In the strut that straightens a prosthetic knee, this part joins the thigh's lug to a compression spring and its guide rod. The lug is 6 mm wide with an 8 mm round eye, lined with a dry-running plain bush, and swings on a 4 x 12 mm pin; on the strut's line from that pin, the spring (13 mm outside, 10.2 mm bore) must bear at 49 mm, and the 5 x 55 mm rod must end at 102 mm. With the leg straight, the edge of a fixed cover behind the strut reaches 0.2 mm past that line, 27 mm from the pin. The spring pushes with 27 to 54 N at every step, in a space open to damp, on 1,500 legs a year.

The straight way from pin to spring is blocked, since the cover's edge crosses the line. The shank therefore bows 3 mm forward, and its rear face passes the edge with 0.8 mm to spare. The bow costs little: 54 N x 3 mm on a section of 13 x 4 mm is under 5 MPa in bending.

With so little stress, weight and machining decide, and the link is milled from 7075-T6 and anodised. Its outline is cut from the side in one pass, which gives the bow for free.

The clevis slot is 6.3 mm wide for the 6 mm lug and 9 mm deep beyond the pin, well past the eye's 4 mm radius. The pin is pressed into both cheeks, so it turns in the lug. At the other end a 9.2 mm spigot, 7 mm long, centres the spring, and the rod is pressed 9 mm deep into the link's end.

The part in build123d (millimetres):

```python
"""Spring link."""

from build123d import *

PIN_PRESS = 0.02  # seats of pressed pins are reamed so much under
LUG_EYE = 8
LUG_PIN = 4
STRUT_D = 13
ROD_D = 5
ROD_SEAT = 49
ROD_SPIGOT = 7
ROD_IN = 9
CLEVIS_L = 12
CLEVIS_SLOT = 9
CLEVIS_GAP = 6.3
LINK_T, LINK_BOW = 4, 3  # its shank is bowed forward (toward -y), clear of the cover's edge
GUIDE_D = 9.2
LOW = (Align.CENTER, Align.CENTER, Align.MIN)
HIGH = (Align.CENTER, Align.CENTER, Align.MAX)


def outline(points):
    """A closed face through points; a third number is the radius of the arc that leads to that point."""
    with BuildSketch() as sketch:
        with BuildLine():
            for a, b in zip(points, [*points[1:], points[0]]):
                RadiusArc(a[:2], b[:2], b[2]) if len(b) > 2 else Line(a[:2], b)
        make_face()
    return sketch.sketch


def rounded(corners):
    """A polygon of (x, y, corner radius)."""
    with BuildSketch() as sketch:
        add(outline([c[:2] for c in corners]))
        for x, y, radius in corners:
            if radius:
                fillet(sketch.vertices().sort_by_distance((x, y, 0))[0], radius)
    return sketch.sketch


def turned(profile):
    """A profile of (radius, z), revolved about z."""
    with BuildPart() as part:
        with BuildSketch(Plane.XZ):
            add(outline(profile))
        revolve(axis=Axis.Z)
    return part.part


def blind_hole(d, depth, drill, more):
    """A reamed or tapped hole down from the origin, and the drilled hole that goes on under it."""
    return turned([(0, 0), (d / 2, 0), (d / 2, -depth), (drill / 2, -depth), (drill / 2, -depth - more), (0, -depth - more - 0.18 * drill)])


def reamed(d, depth):
    return blind_hole(d, depth, round(d - 0.2, 1), 0.6)


def prism(sketch, plane, amount, both=False):
    with BuildPart() as part:
        with BuildSketch(plane):
            add(sketch)
        extrude(amount=amount, dir=plane.z_dir, both=both)
    return part.part


def link_outline():
    """Clevis, shank and spring seat, seen along the pin: y and z."""
    r, seat, end = LUG_EYE / 2, ROD_SEAT - 2, ROD_SEAT + ROD_SPIGOT
    rear, front = LINK_T / 2 - LINK_BOW, -LINK_T / 2 - LINK_BOW
    return rounded([(r, -r, r - 0.1), (r, CLEVIS_L / 2, 4), (rear, CLEVIS_L + 7, 6), (rear, seat - 4.5, 5), (STRUT_D / 2, seat, 0), (STRUT_D / 2, end, 0), (-STRUT_D / 2, end, 0),
                    (-STRUT_D / 2, seat, 4), (front, seat - 6, 4), (front, CLEVIS_L + 9, 6), (-r, CLEVIS_L, 6), (-r, -r, r - 0.1)])


def ring(bore, outer, length):
    with BuildPart() as part:
        Cylinder(outer / 2, length, align=LOW)
        Hole(bore / 2)
    return part.part


with BuildPart() as link:
    add(prism(link_outline(), Plane.YZ, STRUT_D / 2, both=True))
    with Locations((0, 0, ROD_SEAT)):  # spigot that centres the spring
        add(ring(GUIDE_D, 2 * STRUT_D, ROD_SPIGOT), mode=Mode.SUBTRACT)
    with Locations((0, 0, ROD_SEAT + ROD_SPIGOT)):
        add(reamed(ROD_D - PIN_PRESS, ROD_IN), mode=Mode.SUBTRACT)
    with Locations((0, 0, CLEVIS_SLOT)):
        Box(CLEVIS_GAP, STRUT_D, 2 * CLEVIS_L, align=HIGH, mode=Mode.SUBTRACT)
    with Locations(Plane.YZ):
        Hole((LUG_PIN - PIN_PRESS) / 2)

result = link.part
```
